Fingers like these carry a sack from below, eight on each of two jaws that close toward each other. Origin is the jaw's pivot axis, y outward, z up.

Each finger is held in two round bars of 22 mm, both at y = 72, at z = −100 and −195, with 12.2 mm holes through them. It has to support a sack whose underside is at z = −274 and whose side is at y = 48. The sack's middle is at y = −145, where the other jaw's fingers come from the far side; keep tips at least 25 mm short of it.

Sack and clamp put 91 N on each finger. Allow 180 N for uneven loads and fast swings. Woven cloth slides over it; dust and wash water. 6,400 a year.

The finger is an L, and at 6,400 a year it is bent from plain 12 mm rod in one hit. The load acts about 103 mm inward of the upright, so 180 N makes 18.5 N m at the lower bar. The rod's section modulus is 170 mm³, which gives 109 MPa, about half of what 304 bears before it yields.

The upright's centre line runs from z = −86, so the rod stands 3 mm proud of the upper bar for a weld, down to −280. The top of the level part then meets the sack at −274. The bend has a 25 mm radius on the centre line, and its straight part begins at y = 47, just under the sack's side. The tip ends at y = −110, 35 mm short of the middle.

Both ends have a 2 mm chamfer. It helps the rod into the bars, and the tip slides under cloth without catching.

CAD program (build123d, mm):

```python
"""Tine."""

from build123d import *

def top(z, x=0, y=0):
    return Plane((x, y, z), (1, 0, 0), (0, 0, 1))


BAR_Y = 72
TINE_D, TINE_BEND, TINE_TOP, TINE_Z, TINE_TIP, TINE_CHAMFER = 12, 25, -86, -280, -110, 2  # bright-drawn rod

with BuildPart() as part:
    with BuildLine() as path:
        FilletPolyline((0, BAR_Y, TINE_TOP), (0, BAR_Y, TINE_Z), (0, TINE_TIP, TINE_Z), radius=TINE_BEND)
    with BuildSketch(top(TINE_TOP, 0, BAR_Y)):
        Circle(TINE_D / 2)
    sweep(path=path.wire())
    chamfer([edge for face in part.faces().filter_by(GeomType.PLANE) for edge in face.edges()], TINE_CHAMFER)

result = part.part
```
